The servo needs a marking on its upper side, readable after the car has been through puddles. The only flat place is a patch of the nylon housing, 6.6 mm long and 11.2 mm wide. A round boss 4.2 mm high bounds it at one end, and rounded edges bound the other three sides. Nothing rubs on the patch, and no load acts there. Fingers and grit do touch it when the servo is fitted. It goes on as one of the last steps of assembly, by hand or by a simple applicator. Yearly need: 200,000.

A marking that must survive water rules out paper. I use self-adhesive PET film, 0.1 mm thick, cut on a steel-rule die, a cheap tool for a plain outline.

The label is 5.8 × 10.4 mm and sits in the middle of the patch. That leaves 0.4 mm at each side and each end, so the film stays off the rounded edges, where it would start to lift. A label 6.4 mm long would leave only 0.1 mm at each end, closer than a hand or a simple applicator can place it, so the film would often run onto the rounded end. The applicator should locate from the boss. The corners have a radius of 0.5 mm, since sharp ones peel first under fingers and grit.

The part in build123d (millimetres):

```python
"""Label. Self-adhesive film, without its print."""

from build123d import *

LABEL_L = 5.8
LABEL_W = 10.4
LABEL_T = 0.1
LABEL_R = 0.5

with BuildPart() as label:
    with BuildSketch():
        RectangleRounded(LABEL_L, LABEL_W, LABEL_R)
    extrude(amount=LABEL_T)

result = label.part
```
